In our bellows pump a steel plate pushes and pulls the moving head of each PTFE bellows. We need the ring that ties head to plate, in two halves: 2,400 halves a year.

Measure from the plate's face toward the folds. The plate is 202 mm across. The head, 151.7 mm across, sits in its recess and stands 0.15 mm proud; it must be squeezed flush. Behind the head is a 123 mm neck, 7.2 mm long, then folds 160 mm across.

Eight M6 screws come through the plate on a 172 mm circle, the first 22.5° from the split, and reach 6.5 mm past its face. Four 12 mm rods end on the plate, on a 184 mm circle at 45° to the split.

At the end of the stroke a fixed case, 164 to 207.7 mm across, is 8 mm from the plate's face. The housing's bore is 209 mm.

The worst pull comes with the inlet shut: 0.1 MPa × 15,000 mm² = 1.5 kN, and 0.2 kN more to stretch the bellows. The ring works in dry air.

This ring has to reach behind the head, and with a bore of 124 mm it can't pass the folds or the head whole. Two halves go round the neck with 0.5 mm to spare and leave 0.4 mm between them.

Stainless 304 is laser cut, then drilled and tapped in a jig. Each half takes four of the M6 screws directly, so no nuts have to fit beside the folds. A pull of 1.7 kN is 1,700 / 8 = 210 N a screw.

The thickness of 6 mm gives the screws one diameter of thread. It also leaves 2 mm to the fixed case at the end of the stroke and 1.2 mm to the first fold. The screw tips come out 0.5 mm beyond the ring, outside the folds.

Two 13.5 mm holes let the rods through with 0.75 mm all round, so the rods bear on the plate and not on the ring. The outside matches the plate at 202 mm, which leaves 2.25 mm of steel beyond these holes and 3.5 mm to the housing.

CAD program (CadQuery, mm):

```python
"""Head ring half."""

import cadquery as cq

RING_T = 6
RING_BORE = 124
RING_SPLIT = 0.4
PLATE_D = 202
ROD_CIRCLE = 184
RODS = 4
ROD_ANGLE = 45
ROD_HOLE = 13.5
SCREW_D = 6
RING_SCREWS, RING_SCREW_ANGLE, RING_SCREW_CIRCLE = 8, 22.5, 172


ring = (
    cq.Workplane("XY")
    .circle(PLATE_D / 2)
    .circle(RING_BORE / 2)
    .extrude(RING_T)
    .polarArray(ROD_CIRCLE / 2, ROD_ANGLE, 360, RODS)
    .circle(ROD_HOLE / 2)
    .cutThruAll()
    .polarArray(RING_SCREW_CIRCLE / 2, RING_SCREW_ANGLE, 360, RING_SCREWS)
    .circle(SCREW_D / 2)
    .cutThruAll()
)

half_space = (
    cq.Workplane("XY", origin=(0, RING_SPLIT / 2, 0))
    .box(2 * PLATE_D, PLATE_D, RING_T, centered=(True, False, False))
)

half = ring.intersect(half_space)

result = half
```
